We need one stud for two jobs in a breaker's hand-winding gear: pivot of the holding pawl and end stop of the hand lever.

It stands on a 4 mm frame plate with a 10 mm hole, reachable from behind. Measured outward from the plate's outer face:
- pawl, 10.1 mm hole: 14.5 to 18.5 mm
- stop sleeve, bought, 14 mm outside, 10.2 mm bore: 18.7 to 31.2 mm; it must be kept on and can be taken off
- lever, which strikes the sleeve: 25 to 31 mm

The charging shaft's axis is 38 mm from the stud's. A ratchet of 28 mm radius turns on it, from 14 mm outward.

An electrician may pull with 250 N, 170 mm from the charging shaft, against the stop. That is 1.1 kN on the sleeve. The pawl's load is smaller. Indoor switchrooms, 4,000 a year.

The lever's blow on the sleeve sizes this stud. It acts 28 mm from the frame plate, too far for a plain 10 mm pin: that would bear the 320 MPa, but tilt in the 4 mm plate. So the first 14.4 mm are a thick shoulder of 18 mm diameter. At 20 it would touch the ratchet. Only the last 13.6 mm of lever arm bend the 10 mm part: 1,120 N × 13.6 mm = 15.2 N·m, or 155 MPa in a full 10 mm.

It is turned from 42CrMo4, hardened to 45 HRC and ground, as the pawl swings on it. The groove for the sleeve's clip lies beyond the lever, where no load passes.

Sharp corners at the ends of the shoulder could crack in the quench, and no wheel can grind the pin right into a corner beside the pawl. So each end has a rounded groove of 0.5 mm radius, 0.3 mm deep in the pin and 0.1 mm in the shoulder's face. The 9.4 mm left beside the pawl bear 187 MPa, and the pawl keeps 3.2 of its 4 mm on the pin.

At the plate the moment is 1,120 N × 28 mm = 31.4 N·m. An M6 screw from behind pulls the shoulder onto the plate and needs about 31.4/0.009 = 3.5 kN for that. Its head is hardly wider than the 10 mm hole, so an 18 mm washer goes under it. The spigot is pressed into the 10 mm hole and ends 0.3 mm short of the far face, so the screw clamps the plate itself. The tapped hole ends inside the thick shoulder.

The model, in OpenSCAD:

```openscad
// Pawl stud. The holding pawl's pivot, hardened. A sleeve on it keeps the pawl on and stops the lever both ways (187 MPa at 250 N on the grip);
// the clip's groove lies beyond the load. A screw draws its shoulder onto the frame plate.
// The stud lies along z: the plate's outer face is at z = -46, and outward is toward -z.

$fn = 96;
eps = 0.01;

TIGHT = 0.03;  // interference of a pressed pin
PLAY = 0.1;  // play of a running pin

FRAME_Y = 42;
FRAME_T = 4;
FRAME_OUT = FRAME_Y + FRAME_T;
LINK_T = 4;
RATCHET_Y = [-67.5, -62.5];
PAWL_PIN_D = 10;
STUD_SLEEVE = [14, 10.2, 12.5];
SHOULDER_D = 18;
LEAD = 0.3;

// Rounded grooves at the shoulder's ends
COVE_R = 0.5;
COVE_DEPTH = 0.3;  // in the pin
COVE_UNDER = 0.1;  // in the shoulder's face

// M6 thread
THREAD_D = 6;
THREAD_PITCH = 1;
THREAD_DRILL = 5;

// DIN 6799 clip
CLIP_GROOVE_D = 7;
CLIP_T = 0.9;

SHOULDER_Y = RATCHET_Y[1] + LINK_T / 2 + PLAY;
STUD_SLEEVE_Y = RATCHET_Y[1] - LINK_T / 2 - 2 * PLAY;
STUD_END_Y = -FRAME_Y - 0.3;
STUD_THREAD_L = 10;
STUD_CLIP_Y = STUD_SLEEVE_Y - STUD_SLEEVE[2] - 0.5;

// A turned body along z, with a lead-in at both ends.
module body() {
    start = STUD_CLIP_Y - 2;
    r0 = PAWL_PIN_D / 2;
    r1 = (10 + TIGHT) / 2;
    rotate_extrude()
        polygon([
            [0, start],
            [r0 - LEAD, start],
            [r0, start + LEAD],
            [r0, SHOULDER_Y],
            [SHOULDER_D / 2, SHOULDER_Y],
            [SHOULDER_D / 2, -FRAME_OUT],
            [r1, -FRAME_OUT],
            [r1, STUD_END_Y - LEAD],
            [r1 - LEAD, STUD_END_Y],
            [0, STUD_END_Y]
        ]);
}

// A groove for an E-clip, down to d in a pin along z.
module groove(d, middle, width) {
    translate([0, 0, middle - width / 2])
        rotate_extrude()
            translate([d / 2, 0])
                square([d / 2 + 10, width]);
}

// A rounded groove where a pin of diameter d leaves a shoulder's face, up (1) or down (-1).
// It leaves no corner to crack in the quench, and lets the grinding wheel run out.
module cove(d, face, way) {
    translate([0, 0, face + way * (COVE_R - COVE_UNDER)])
        rotate_extrude()
            translate([d / 2 - COVE_DEPTH + COVE_R, 0])
                circle(r = COVE_R, $fn = 24);
}

// A tapped hole down from top; the drill goes three pitches further.
module blind_thread(d, drill, pitch, top, length) {
    translate([0, 0, top - length])
        cylinder(d = d, h = length + eps);
    translate([0, 0, top - length - 3 * pitch])
        cylinder(d = drill, h = length + 3 * pitch + eps);
}

module stud() {
    difference() {
        body();
        groove(CLIP_GROOVE_D, STUD_CLIP_Y, CLIP_T + 0.05);
        cove(PAWL_PIN_D, SHOULDER_Y, -1);
        cove(10 + TIGHT, -FRAME_OUT, 1);
        blind_thread(THREAD_D, THREAD_DRILL, THREAD_PITCH, STUD_END_Y, STUD_THREAD_L);
    }
}

stud();
```
